A robot's harness runs up through the middle of its base drive, where a hollow shaft spins at up to 2,400 rpm. Something must keep the cables off that shaft.

Depths are measured down from the inner floor of the turning hub:
- The hub has a Ø19 hole through 3.5 mm of metal. Below it the hole opens to Ø28.
- The spinning bore is Ø21, from 4 to 61.5 mm down.
- A fixed sheet guard, 66 to 68 mm down, has a Ø21 hole. The cables should be covered to just past it; 20 mm below is free.
- Two cables, 4 and 3 mm thick, pass through and twist by 175° each way. They must not chafe at either mouth.
- It goes in from above by hand, and must not drop or lift out.
- 300 a year.

Acetal slides well against cable jackets and is springy enough to snap in, so the sleeve is one piece, turned from rod and then slit.

The tube is 18.9 mm outside, which leaves 1.05 mm all round to the spinning bore. Its 16 mm bore gives the two cables room to twist. Reaching 69 mm down, it ends 1 mm past the guard.

A Ø25 collar, 1 mm thick, rests on the hub. Below the 3.5 mm wall a barb of Ø19.6 catches with 0.1 mm of play. To pass the Ø19 hole it closes by 0.6 mm, about 3%, and a taper below the barb leads it in. Between collar and barb the tube is Ø19.04, a light grip that stops rattle.

On an unbroken ring with a wall of about 1.5 mm the barb couldn't go in by hand: closing that takes a push of over 1,000 N, which would sooner shave the barb off. So two crossed slits 1.5 mm wide run from the top of the collar to 12 mm below the hub's floor. The four fingers between them bend in by 0.3 mm each under a push of less than 100 N, and the slits are too narrow to let either cable through. After slitting, their edges are broken by 0.2 mm for the cables; the program notes this but doesn't draw it.

Both mouths of the bore are chamfered for the cables, 0.6 mm at the top and 0.4 mm below.

The model, in FreeCAD:

```python
"""J1 cable sleeve. Snaps into its bore; keeps the cables off turning metal."""

import FreeCAD as App
import Part
from FreeCAD import Vector

Z = Vector(0, 0, 1)
ORIGIN = Vector(0, 0, 0)
WEB = 4.5
HUB_WEB = 5
HUB_RECESS = 1.5
J1_SLEEVE = (19, 16, 69)
J4_SLEEVE = (11, 9, 92)
CHEEK = 5.5
IDLE_BEARING = (40, 52, 7)
STUB_T = 3
STUB_BORE = 32


def turned(profile):
    """A solid of revolution about z, from corners (diameter, z) or (diameter, z, chamfer)."""
    points = [Vector(d / 2, 0, z) for d, z in chamfered(profile)]
    return Part.Face(Part.makePolygon(points + points[:1])).revolve(ORIGIN, Z, 360)


def chamfered(profile):
    points = []
    for before, (d, z, *cut), after in zip(profile[-1:] + profile, profile, profile[1:] + profile[:1]):
        ways = [Vector((p[0] - d) / 2, p[1] - z, 0).normalize() * cut[0] for p in (before, after)] if cut else [ORIGIN]
        points += [(d + 2 * way.x, z + way.y) for way in ways]
    return points


STUB_L = CHEEK + 1 + IDLE_BEARING[2] + 1


def sleeve_profile(outside, bore, length, collar, wall):
    """z = 0 is the underside of the collar, on the hub's floor, and z points down; the barb lies behind the wall. Both mouths are broken for the cables."""
    seat, barb, tube, catch = outside + 0.04, outside + 2 * BARB, outside - 0.1, wall + 0.1
    return [(bore, -1, 0.6), (collar, -1, 0.3), (collar, 0), (seat, 0), (seat, catch), (barb, catch), (barb, catch + 0.3), (tube, catch + 1.6), (tube, length, 0.2), (bore, length, 0.4)]


BARB = 0.3
SLEEVES = {"Stub liner": (STUB_BORE, STUB_BORE - 3, STUB_T + STUB_L + 2.5, STUB_BORE + 4, STUB_T + STUB_L), "J1 cable sleeve": (*J1_SLEEVE, 25, HUB_WEB - HUB_RECESS),
           "J4 cable sleeve": (*J4_SLEEVE, 15, WEB)}
SLIT_W = 1.5
SLIT_END = 12
name = "J1 cable sleeve"
slits = (0, 90)  # angles of the crossed slits, which part the barbed end into four spring fingers; their edges are broken by 0.2 for the cables, which is not drawn

sleeve = turned(sleeve_profile(*SLEEVES[name]))
slit_l = SLEEVES[name][3] + 2
for angle in slits:
    slit = Part.makeBox(SLIT_W, slit_l, SLIT_END + 2, Vector(-SLIT_W / 2, -slit_l / 2, -2))
    sleeve = sleeve.cut(slit.rotated(ORIGIN, Z, angle))

result = sleeve.removeSplitter()
Part.show(result)
```
